At the end of a belt conveyor the idler drum must move to tension the belt, and this part carries it. From the drum's axis and mid-length: the drum is 130 mm in diameter and 270 mm long on a 25 mm shaft with 20 mm journals for the bearings, and goes in from the conveyor's open end with its shaft already welded in. Two flange bearings seat on outward faces 158 mm from the middle, each with four M10 bolts on a 64 mm square. Behind the drum, two 35 mm square guide tubes start 85 mm from the axis, 120 mm to each side and 43 mm above it, and two M12 tension bolts push at 120 mm to each side, level with the axis. The belt pulls with 2 kN. Each machine has two, so 800 a year, for outdoor use.

One U of 6 mm S235 plate joins both bearing seats and the back without a weld. It is 316 mm wide outside, so the bearings sit on its cheeks at 158 mm, and its back is 85 mm behind the axis. The drum clears the back by 14 mm, room for the heads of the tension bolts.

The cheeks have slots 28 mm high, open at the front, so the drum slides in with its shaft and the bearings follow from outside. The cheeks are 92 mm high. The back is 124 mm, because the guide tubes reach 60.5 mm above the axis.

Each bearing carries its load at its balls, 15 mm outside the cheek, and the tension bolt pushes 53 mm further in. With 1 kN that bends the back by 53 Nm, or 80 MPa across the 13 mm bolt hole, a third of the plate's yield strength of 235 MPa. Outline and holes are laser cut, the two bends have an 8 mm inside radius, and the part is powder coated after the tubes are welded on.

The part in OpenSCAD (millimetres):

```openscad
// Carrier.

$fn = 96;

SIDES = [-1, 1];  // left, right
PLATE = 6;
STRINGER_X = 120;
YOKE_X = 158;
YOKE_N = 62;
CARRIER_BACK = 85;
FLANGE_204 = [for (a = SIDES, b = SIDES) [a * 32, b * 32]];  // UCF204
eps = 0.01;

module rounded(r) {
    offset(r = r) offset(delta = -r) children();
}

// Extrudes a y, z outline along x, both ways from the middle.
module along_x(length) {
    rotate([90, 0, 90])
        linear_extrude(height = length, center = true)
            children();
}

function arc(centre, r, from, to, steps = 24) =
    [for (i = [0:steps])
        let (a = from + (to - from) * i / steps)
        centre + r * [cos(a), sin(a)]];

// A U of plate round a drum; the cheeks are trimmed to their outline in y, z.
module yoke(back) {
    module inside() {
        rounded(8)
            translate([-(YOKE_X - PLATE), -200])
                square([2 * (YOKE_X - PLATE), 200 + back - PLATE]);
    }

    module sheet() {
        linear_extrude(height = 200, center = true)
            difference() {
                rounded(8 + PLATE)
                    translate([-YOKE_X, -100])
                        square([2 * YOKE_X, 100 + back]);
                inside();
            }
    }

    module cheek() {
        along_x(400)
            polygon(concat(
                [[back + eps, -YOKE_N], [back - 25, -YOKE_N], [20, -46]],
                arc([-40, -36], 10, 270, 180),
                arc([-40, 36], 10, 180, 90),
                [[20, 46], [back - 25, YOKE_N], [back + eps, YOKE_N]]
            ));
    }

    module slot() {
        along_x(500)
            rounded(13)
                translate([-100, -14])
                    square([114, 28]);
    }

    difference() {
        intersection() {
            sheet();
            cheek();
        }
        slot();
    }
}

module flange_holes() {
    along_x(400)
        for (p = FLANGE_204)
            translate(p) circle(d = 11);
}

module stringer_holes() {
    for (side = SIDES)
        translate([side * STRINGER_X, 0, 0])
            rotate([90, 0, 0])
                cylinder(d = 13, h = 400, center = true);
}

difference() {
    yoke(CARRIER_BACK);
    flange_holes();
    stringer_holes();
}
```
